An elastic cord throws a 6 kg camera aircraft into the air. This part holds the cord's ring and must let it go by itself when the aircraft overtakes the cord.

Datum: the front one of two M4 threaded inserts in a flat face under the belly. Distances are in mm.

- The second insert is 12 aft. The face is 26 wide and reaches from 8 ahead of the datum to 44 aft.
- Ring: 4 mm wire.
- Pull: 300 N, forward and 10° down from the face, or 18° when the aircraft is released nose up.
- A camera ball of 38 radius has its centre 96 ahead and 14.5 above the face. The cord must pass under it.
- It works outdoors, in wet grass and mud.
- 150 a year.

A bent strip gives a foot, a step down and an open tongue pointing aft, so a slack ring slides off. I cut it by laser from 3 mm stainless 304, 24 mm wide, and joggle it on the brake with 3 mm inside radii. It needs no coating in wet grass.

The step leaves 10 mm between the face and the tongue for the 4 mm ring. The bend is wider than the wire, so the ring seats a little up its curve. It pulls at the centre of its wire, 27 mm aft of the datum and 7.2 mm below the face at 10°, or 7.3 mm at 18°. At 10° the cord's centre line then clears the ball by 4.7 mm; a step 5 mm shallower would use that up.

The weakest section is through the rear 4.5 mm hole, and it sets the thickness. A 2 mm strip with 2 mm bends would hold the ring 8 mm below the face and 26 mm aft. At 18° the moment would be 285 × 7 + 93 × 14 = 3,300 N mm, on 19.5 × 2²/6 = 13 mm³: 254 MPa. That is 24% above the 205 MPa minimum yield of 304, so such a hook could stay bent after a full pull. In the 3 mm strip, 285 × 5.8 + 93 × 15 = 3,050 N mm on 19.5 × 3²/6 = 29.3 mm³ is 104 MPa, about half the yield. I still want a proof pull before release.

The part in build123d (millimetres):

```python
"""Launch hook."""

import math
from build123d import *

HOOK_PITCH = 12
HOOK_T = 3  # 2 would yield at the rear hole
HOOK_W = 24
HOOK_DROP = 10
HOOK_LEGS = (-7, HOOK_PITCH + 10, 18)  # front end and joggle from the first screw; tongue


def rounded(corners):
    """A polygon from (x, y, corner radius)."""
    with BuildSketch() as sketch:
        with BuildLine():
            ends = []
            for before, here, after in zip([corners[-1], *corners], corners, [*corners[1:], corners[0]]):
                p, radius = Vector(here[:2]), here[2]
                a, b = (Vector(before[:2]) - p).normalized(), (Vector(after[:2]) - p).normalized()
                half = math.acos(a.dot(b)) / 2
                ends.append((p + a * radius / math.tan(half), p + b * radius / math.tan(half)))
                if radius:
                    ThreePointArc(ends[-1][0], p + (a + b).normalized() * radius * (1 / math.sin(half) - 1), ends[-1][1])
            for (_, start), (end, _) in zip(ends, [*ends[1:], ends[0]]):
                Line(start, end)
        make_face()
    return sketch.sketch if sketch.face().normal_at().Z > 0 else Sketch([-sketch.face()])


start, joggle, tongue = HOOK_LEGS
t, low = HOOK_T, -HOOK_T - HOOK_DROP
profile = rounded([(start, 0, 0), (start, -t, 0), (joggle, -t, t), (joggle, low, 2 * t), (joggle + tongue, low, 0),
                   (joggle + tongue, low + t, 0), (joggle + t, low + t, t), (joggle + t, 0, 2 * t)])
with BuildPart() as part:
    extrude(Plane.YZ * profile, amount=HOOK_W / 2, both=True)
    with Locations((0, 0, 0), (0, HOOK_PITCH, 0)):
        Hole(2.25, t)

result = part.part
```
